We need a hollow spindle, 1,500 a year, that turns a 100 mm chuck on a router's rotary axis, lets 19 mm bar through and keeps run-out at the jaws to 0.1 mm. From the front face of the front bearing, the chuck's back lies 19 mm ahead, with a 72 mm recess 3.5 mm deep and three M8 threads on an 84 mm circle, whose screws have 8 mm high heads and go in from behind; two bearings of 30 mm bore sit 0 to 13 and 67 to 80 mm behind, the front one pressed on and the rear one slid on, with a spacer of 30.1 mm bore and 35 mm outside diameter filling the gap between their inner rings; a pulley with a 30 mm bore and a keyway 5 mm wide and 2.3 mm deep follows from 80 to 109 mm, then two M30 x 1.5 nuts, each 7 mm thick, which clamp the row with 6.7 kN. The housing begins level with the front bearing, the drive gives up to 10.8 N m, and the cutter pushes sideways with 200 N, 143 mm ahead.

Run-out decides the form: flange, spigot and journals are one piece of C45, turned from bar and ground in one holding.

The bore is 21 mm. A 5 mm wide keyway, 3 mm deep, leaves 1.5 mm of wall above it. The front journal is 30.006 mm for the press fit; the rear one is 29.99 mm, so bearing and pulley slide on. Between them a 29.4 mm waist keeps the front bearing's fit short.

The flange is 8 mm thick on an 11 mm neck, so the 8 mm screw heads clear the housing by 3 mm. The spigot is 3 mm high in a 3.5 mm recess, so the chuck seats on the flange and not on the spigot's end.

At the shoulder's undercut, 29.4 mm across, bending is 200 × 143 / 1,845 mm³ = 15.5 MPa. The thread relief, 27.5 mm across, has 248 mm² and carries the nuts' 6.7 kN at 27 MPa.

CAD program (CadQuery, mm):

```python
"""Spindle."""

from math import cos, radians, sin
import cadquery as cq

EDGE = 0.5  # chamfer on ends and mouths
CLEAR = {3: 3.4, 5: 5.5, 8: 9}  # ISO 273 clearance holes
BEARING_ID = 30
SPINDLE_BORE, LEAD_IN = 21, 1.5
NECK_D, NECK_L, NECK_FILLET = 36, 11, 2
FLANGE_T = 8
SPIGOT_D, SPIGOT_H, BOLT_CIRCLE = 72, 3, 84  # plain chuck 100 with three M8
BOLT_ANGLES, CHUCK_POSE = (75, 195, 315), 67.5
FLANGE_HOLES = [a + CHUCK_POSE for a in BOLT_ANGLES]  # from the keyway
SPIGOT_FIT, JOURNAL_D, REAR_JOURNAL_D = SPIGOT_D - 0.02, BEARING_ID + 0.006, BEARING_ID - 0.01  # g6, k5, and g5 on which bearing and pulley slide
WAIST_D, WAIST, UNDERCUT_W = 29.4, (-62, -18), 2  # between the journals, and at the shoulder
JOURNAL_END, THREAD_START, SPINDLE_END = 104, 107, 125
THREAD_RELIEF_D = 27.5
PARALLEL_KEY_B = 5
PARALLEL_KEY_H = 5
PARALLEL_KEY_L = 20
KEYWAY_Y = 92
SHAFT_KEYWAY = BEARING_ID / 2 - 3
CHUCK_D = 100


def polar(r, angle):
    return r * cos(radians(angle)), r * sin(radians(angle))


def turned(*outline):
    """A solid of revolution about z, from (radius, z) corners."""
    return cq.Workplane("XZ").polyline(outline).close().revolve(360, (0, 0), (0, 1))


def spindle_outline():
    """From the tail to the spigot."""
    crest, relief, face = BEARING_ID / 2, THREAD_RELIEF_D / 2, NECK_L + FLANGE_T
    rear, waist, front = REAR_JOURNAL_D / 2, WAIST_D / 2, JOURNAL_D / 2
    return [
        (relief, -SPINDLE_END), (crest, crest - relief - SPINDLE_END), (crest, -THREAD_START), (relief, -THREAD_START),
        (relief, -JOURNAL_END), (rear - EDGE, -JOURNAL_END), (rear, EDGE - JOURNAL_END),
        (rear, WAIST[0] - 1), (waist, WAIST[0]), (waist, WAIST[1]), (front, WAIST[1] + 1),
        (front, -UNDERCUT_W), (waist, -UNDERCUT_W), (waist, 0), (NECK_D / 2, 0), (NECK_D / 2, NECK_L),
        (CHUCK_D / 2 - EDGE, NECK_L), (CHUCK_D / 2, NECK_L + EDGE), (CHUCK_D / 2, face), (SPIGOT_FIT / 2, face),
        (SPIGOT_FIT / 2, face + SPIGOT_H - EDGE), (SPIGOT_FIT / 2 - EDGE, face + SPIGOT_H)]


bore, top = SPINDLE_BORE / 2, NECK_L + FLANGE_T + SPIGOT_H
neck = NECK_D / 2 + 1
neck_corner = cq.selectors.BoxSelector((-neck, -neck, NECK_L - 0.1), (neck, neck, NECK_L + 0.1), boundingbox=True)
bolt_holes = (
    cq.Workplane("XY")
    .pushPoints([polar(BOLT_CIRCLE / 2, a) for a in FLANGE_HOLES])
    .circle(CLEAR[8] / 2)
    .extrude(top)
)
keyway = (
    cq.Workplane("YZ")
    .workplane(offset=SHAFT_KEYWAY)
    .center(0, -KEYWAY_Y)
    .slot2D(PARALLEL_KEY_L, PARALLEL_KEY_B, 90)
    .extrude(PARALLEL_KEY_H)
)
spindle = (
    turned((bore, -SPINDLE_END), *spindle_outline(), (bore + LEAD_IN, top), (bore, top - LEAD_IN))
    .edges(neck_corner)
    .fillet(NECK_FILLET)
    .cut(bolt_holes)
    .cut(keyway)
)

result = spindle
```
